Two voltage regulators on a driver board give off 4 W and 0.5 W. Cool them in still air of up to 50 °C, with their tabs no more than about 30 K warmer than the air.

Use the bottom edge of the cooler's flat back as the origin. The regulators' tabs lie against the back, with M3 screws at x = ±66 mm, 20 mm up. A support bar is fixed there too, by M3 screws at x = ±22 mm, 9 mm up. The regulators' screws enter by 4.1 mm and the bar's by 3.4 mm. A plastic shelf lies across the top, 39.6 mm up. Its two M3 screws come down at x = ±16.5 mm, 3 mm in front of the back, and enter 7 mm.

You have 200 mm of width and 20 mm of depth in front of the back. We need 5,000 a year.

A bare plate of this size has about 0.014 m² and would run 4.5 W / (0.014 × 8 W/m²K) = 40 K above the air. Sixteen upright fins bring the surface to about 0.026 m² and the rise to some 22 K.

The part is 181 mm wide, 13.5 mm deep and 39.6 mm high. Our saw cannot cut a profile this wide so short, so it is die-cast in A380, with the parting on the flat back. The fins taper by 3° a side from 2.5 mm at the root, and the 11 mm pitch leaves wide gaps for air and for the die.

The base is 4 mm thick. Its four tapped holes break through between fins, so the screws hit nothing. Two 7 mm bosses give the top screws metal round their 9 mm deep threads. Black paint helps the sink radiate.

The model, in CadQuery:

```python
"""Heat sink."""

import cadquery as cq

M3 = 3
REGULATOR_X = 66
TO220_HOLE_Z = 15
FRAME_H = 37
WALL = 2.4
SINK_W = 181
SINK_BASE = 4
SINK_DEPTH = 13.5
FINS, FIN_ROOT, FIN_PITCH = 16, 2.5, 11
FIN_DRAFT, SINK_DRAFT = 3, 1.5  # die-cast, being too short to be sawn from a profile this wide
SINK_SCREW_X, SINK_SCREW_Y, SINK_BOSS_D, SINK_TAP_DEPTH = 16.5, -3, 7, 9
RAIL_H = 8
RAIL_SCREW_X = 22
BOARD_Z = 19
SINK_Z = 14  # the sink's bottom edge, measured like BOARD_Z from the plane of a 4.5 kV anode below: keep these 14 of air
SINK_H = BOARD_Z + FRAME_H - WALL - SINK_Z
SINK_BACK_HOLES = [(side * x, BOARD_Z + z) for x, z in ((REGULATOR_X, TO220_HOLE_Z), (RAIL_SCREW_X, RAIL_H / 2)) for side in (1, -1)]


def sink_casting():
    fin_y = -(SINK_BASE + SINK_DEPTH) / 2
    fins = (
        cq.Workplane("XY")
        .sketch()
        .push([((i - (FINS - 1) / 2) * FIN_PITCH, fin_y) for i in range(FINS)])
        .trapezoid(FIN_ROOT, SINK_DEPTH - SINK_BASE, 90 - FIN_DRAFT, angle=180)
        .finalize()
        .extrude(SINK_H)
    )
    bosses = (
        cq.Workplane("XY")
        .pushPoints([(side * SINK_SCREW_X, -SINK_BASE + 0.2) for side in (1, -1)])
        .circle(SINK_BOSS_D / 2)
        .extrude(SINK_H)
    )
    envelope = (
        cq.Workplane("XZ")
        .center(0, SINK_H / 2)
        .rect(SINK_W, SINK_H)
        .extrude(SINK_DEPTH + 1, taper=SINK_DRAFT)
    )
    return (
        cq.Workplane("XY")
        .center(0, -SINK_BASE / 2)
        .rect(SINK_W, SINK_BASE)
        .extrude(SINK_H)
        .union(fins)
        .union(bosses)
        .edges("|Z")
        .filter(lambda e: -SINK_BASE - SINK_BOSS_D / 2 < e.Center().y < -1)
        .fillet(0.8)
        .edges("|Z and <Y")
        .fillet(0.6)
        .intersect(envelope)
    )


screw_holes = (
    cq.Workplane("XY", origin=(0, 0, SINK_H))
    .pushPoints([(side * SINK_SCREW_X, SINK_SCREW_Y) for side in (1, -1)])
    .circle(M3 / 2)
    .extrude(-SINK_TAP_DEPTH)
)
back_holes = (
    cq.Workplane("XZ")
    .pushPoints([(x, z - SINK_Z) for x, z in SINK_BACK_HOLES])
    .circle(M3 / 2)
    .extrude(SINK_DEPTH)
)

result = sink_casting().cut(screw_holes).cut(back_holes)
```
